Forty times a year, an aircraft's centre wing needs a rear wall between its skins. The wing is 1,840 mm wide, and the wall stands 470 to 473 mm behind the leading edge, where the skins' insides are 6.1 mm below and 32.4 mm above the chord line at its rear face, and 6.2 and 33.1 mm at its front face. Ribs meet its front face at these distances from the centreline, on both sides: 140 mm (12 thick), 161.5, 390.3, 619.2 and 848 (3 thick), 853 and 917 (6 thick). Each rib ends in a tab 12 mm high, centred 12 mm above the chord line. Behind the wall, about 117 mm of wing hangs on it with some 160 N of air load at 2 g. Eight ribs a side, 3 mm thick, are glued to its rear face for this, from 50 mm to 918 mm off the centreline at every 124 mm.

The load is small: 160 N over 1,840 mm is about 20 N between ribs. What the wall needs is a straight edge to glue and accurate slots, so I laser-cut it in one piece from 3 mm birch plywood and varnish it, except where it is glued: its long edges, its slots and the lines where ribs meet its faces stay bare.

It is 38.3 mm high, which leaves 0.1 mm for glue at each skin along its rear face. Toward the front face the skins open, and the gap grows to 0.3 mm at the lower skin and 0.8 mm at the upper, so the epoxy is thickened to fill it. Each rib's tab gets a slot 12.2 mm high and 0.6 mm wider than the rib. The slots set the ribs' spacing without a separate jig, but for the last three on each side, and the play lets the wall slide on over all the tabs at once.

The ribs at 848 and 853 mm stand so close that their slots run into one; a 0.5 mm shim between the two ribs keeps them apart while the glue sets. The slots at 917 mm are open at the wall's ends, so those ribs are set flush with the ends. That makes twelve openings for fourteen tabs. About 12 mm of wood stays below each slot and 14 mm above, so the strip remains stiff enough to handle.

CAD program (CadQuery, mm):

```python
"""Centre web, laid flat: the wing's x, from its centreline, and z, up from its chord line, are drawn as x and y.

In the wing's sections, y runs forward from the leading edge.
"""

import cadquery as cq

SKIN = 0.5
PLY = 3
FRAME_PLY, HEAVY_PLY = 6, 12
BOND = 0.1
SEAM = 0.5  # gap between covers and panels
CHORD = 590
JOINT_X = 920
UNDER_SLOPE = 0.052
WING_UPPER = [(0, 0), (0, 0.055), (0.14, 0.113), (0.35, 0.113), (0.58, 0.113), (0.8, 0.062), (1, 0)]
WING_LOWER = [(0, 0), (0, 0.032), *[(s, UNDER_SLOPE * (1 - s)) for s in (0.07, 0.17, 1)]]
POD_NOTCH_X = 160
RIB_TAB, TAB_Z, TAB_PLAY = 12, 12, 0.3  # a rib's tab stands in a slot of the rear web
BOOM_X, BOOM_HALF = 885, 35
BOOM_NOTCH_X = BOOM_X - BOOM_HALF - SEAM
CENTRE_BAY = (BOOM_NOTCH_X - POD_NOTCH_X - PLY) / 3
CENTRE_RIB_X = [POD_NOTCH_X + PLY / 2 + k * CENTRE_BAY for k in range(4)]
END_RIB_X = [BOOM_X + end * (BOOM_HALF - FRAME_PLY / 2) for end in (-1, 1)]
BAY_X = 137
BAY_HALF = BAY_X - FRAME_PLY / 2 - BOND  # between its ribs
BAY_RIB_X = BAY_HALF + BOND + HEAVY_PLY / 2
KNUCKLE_R = 2
AILERON_CHORD = 115


def bezier(points, t):
    while len(points) > 1:
        points = [[u + (v - u) * t for u, v in zip(a, b)] for a, b in zip(points, points[1:])]
    return points[0]


def bezier_at(points, first):
    """The point of a curve whose first coordinate is the given one."""
    low, high = (0, 1) if points[0][0] < points[-1][0] else (1, 0)
    for _ in range(40):
        middle = (low + high) / 2
        low, high = (middle, high) if bezier(points, middle)[0] < first else (low, middle)
    return bezier(points, low)


def runs(points):
    """Control points in runs of four (a cubic), with a straight at the end if two are left."""
    return [points[k:k + 4] for k in range(0, len(points) - 1, 3)]


def half_foil(shape):
    """Half an aerofoil, at the inside of its skin."""
    return [(-SKIN - s * (CHORD - SKIN), t * (CHORD - SKIN)) for s, t in shape]


def foil_height(points, y):
    return next(bezier_at(run, y)[1] for run in runs(points) if y >= run[-1][0] - 1e-6)


WEB_BACK = AILERON_CHORD + KNUCKLE_R  # from the trailing edge to the rear web
CENTRE_WEB_Y = WEB_BACK - CHORD


def tab_slots(x, thickness):
    """Cutters for a rib's tab slots, one on each side of the centreline."""
    return (
        cq.Workplane("XY")
        .pushPoints([(x, TAB_Z), (-x, TAB_Z)])
        .box(thickness + 2 * TAB_PLAY, RIB_TAB + 2 * BOND, 2 * PLY)
        .edges("|Z")
        .fillet(0.1)
    )


def wing_inside(y):
    """Lowest and highest z of a web at y."""
    return BOND - foil_height(half_foil(WING_LOWER), y), foil_height(half_foil(WING_UPPER), y) - BOND


ribs = [*((x, PLY) for x in CENTRE_RIB_X), *((x, FRAME_PLY) for x in END_RIB_X), (BAY_RIB_X, HEAVY_PLY)]

low, top = wing_inside(CENTRE_WEB_Y)
result = cq.Workplane("XY", origin=(0, low, 0)).box(2 * JOINT_X, top - low, PLY, centered=(True, False, True))
for x, thickness in ribs:
    result = result.cut(tab_slots(x, thickness))
```
